Two of these tie a quadcopter's protective cage to its deck, one at the nose and one at the tail. Take the middle of the underside, which sits on the deck, as datum.

The cage's side plates stand 27 mm apart, and the block fills the space between them. One M3 screw comes through each plate on the block's centre line, 6.5 mm up, and reaches 4 mm in. Two more M3 screws come up through the deck at 4 mm either side of the middle and reach 6.2 mm in. At the nose, the camera tilts about an axis 10 mm aft of the datum and 19 mm up, and its lower front edge sweeps a radius of 10.7 mm. At the tail, the antenna's holder slopes down behind the block: its face is 3.85 mm aft of the datum at 10.5 mm up, and 4.55 mm aft at 9 mm up. If the aircraft lands on its back or snags by the cage, expect 120 N on each block, in any direction. The cage comes off for every repair, so the threads get used a lot. Keep it light. 2,000 a year.

Screws that come out at every repair would soon wear a plastic thread, so the block is 6061 aluminium, milled from bar and tapped. Pulled straight up, each of the two lower screws takes 60 N. Pushed fore or aft at the side screws' height, the block tips about its edge, and each takes 120 x 6.5 / 4 / 2 = 98 N, still little for an M3 in 6.2 mm of aluminium.

The section is 8 x 10.5 mm, which leaves 2.5 mm of metal beside and above the side threads. The length is the full 27 mm, so the block also sets the cage's width.

The holes decide the rest. The two upright threads go right through, which makes them easy to tap and clear of chips. The side threads must be blind: 5 mm of thread, with the drill point ending just under 7 mm in. That stops 1 mm short of the upright holes. The two long top edges have 1.5 mm chamfers. Left square, the aft edge would hit the camera at the nose and the antenna's holder at the tail; chamfered, it clears them by 0.6 and 0.5 mm. With both edges cut, the block fits either way round.

The model, in FreeCAD:

```python
"""Cage block."""

import FreeCAD as App
import Part
from FreeCAD import Vector

PLATE_T = 2
BODY_W = 31
CAGE_W = BODY_W - 2 * PLATE_T
SIDE_THREAD = 5
DRILL_PAST = 1.2
BLOCK_AXIS = 6.5
BLOCK_W = 8
BLOCK_SCREW_X = 4
BLOCK_H, BLOCK_CHAMFER = BLOCK_AXIS + BLOCK_W / 2, 1.5


def side_thread(s):
    """The blind M3 hole of a side screw, with its drilled end."""
    start = Vector(s * CAGE_W / 2, 0, BLOCK_AXIS)
    inward = Vector(-s, 0, 0)
    floor = SIDE_THREAD + DRILL_PAST
    thread = Part.makeCylinder(1.5, SIDE_THREAD, start, inward)
    drill = Part.makeCylinder(1.25, DRILL_PAST, start + inward * SIDE_THREAD, inward)
    tip = Part.makeCone(1.25, 0, 0.75, start + inward * floor, inward)
    return thread.multiFuse([drill, tip])


block = Part.makeBox(CAGE_W, BLOCK_W, BLOCK_H, Vector(-CAGE_W / 2, -BLOCK_W / 2, 0))
top_edges = [e for e in block.Edges
             if abs(e.CenterOfMass.z - BLOCK_H) < 1e-4 and abs(e.Length - CAGE_W) < 1e-4]
block = block.makeChamfer(BLOCK_CHAMFER, top_edges)
for s in (-1, 1):
    block = block.cut(Part.makeCylinder(3 / 2, BLOCK_H, Vector(s * BLOCK_SCREW_X, 0, 0)))
    block = block.cut(side_thread(s))

result = block.removeSplitter()
Part.show(result)
```
